A lifting mast is guided by roller brackets that must come off while it stays in place; this part is what each bracket stands on. Sideways from the mast's centre, the rail's edge is at 125 mm, the seat plate begins at 130 and ends at 230, and the bracket, an upright plate 200 mm long, occupies 140 to 160. The seat has four M16 threads at 195 mm, in a row at ±24 and ±72 mm from the bracket's middle, 20 mm deep. At worst the mast pushes the bracket outward with 31 kN, 75 mm above the seat. The screws' clearance must allow some sideways setting. Twelve a year.

The push tries to tip the bracket outward, and the foot must pass that moment on to the screws. The weak section runs through the four holes, where 142 of its 212 mm remain. At 20 mm thick it sees 31,000 × 65 / (142 × 20² / 6) = 213 MPa, within S355. At 15 mm it would pass the yield point.

- **Outline:** 82 × 212 mm, from 134 to 216 mm. It clears the rail by 9 mm and leaves 6 mm beyond each end of the bracket for its weld.
- **Holes:** 17.5 mm, so the bracket can be set sideways by 0.75 mm each way.

Friction, not the screws' shanks, holds that setting. At 225 Nm each M16 of class 8.8 clamps with about 70 kN; four at a friction of 0.15 hold 42 kN. The seat and the foot's underside are therefore left bare of paint. The blank is cut from plate and drilled in a jig.

The part in FreeCAD (millimetres):

```python
"""Bracket foot."""

import FreeCAD as App
import Part
from FreeCAD import Vector

CLEAR = {4: 4.5, 5: 5.5, 6: 6.6, 8: 9, 10: 11, 12: 13.5, 16: 17.5, 20: 22, 24: 26}
BRACKET_HALF = 100
BRACKET_FOOT, BRACKET_SCREW_X, BRACKET_SCREW_PITCH, BRACKET_SCREW_COUNT = (134, 216, 20), 195, 48, 4  # the screws' clearance lets the bracket be set sideways
BRACKET_SCREWS = [(BRACKET_SCREW_X, (k - (BRACKET_SCREW_COUNT - 1) / 2) * BRACKET_SCREW_PITCH) for k in range(BRACKET_SCREW_COUNT)]


def oblong(x0, x1, y0, y1, height, r):
    box = Part.makeBox(x1 - x0, y1 - y0, height, Vector(x0, y0, 0))
    upright = [e for e in box.Edges if e.BoundBox.ZLength > height / 2]
    return box.makeFillet(r, upright)


def holes(shape, d, depth, *centres):
    return shape.cut([Part.makeCylinder(d / 2, depth + 2, Vector(x, y, -1)) for x, y in centres])


part = oblong(*BRACKET_FOOT[:2], -BRACKET_HALF - 6, BRACKET_HALF + 6, BRACKET_FOOT[2], 6)
part = holes(part, CLEAR[16], BRACKET_FOOT[2], *BRACKET_SCREWS)

result = part
Part.show(result)
```
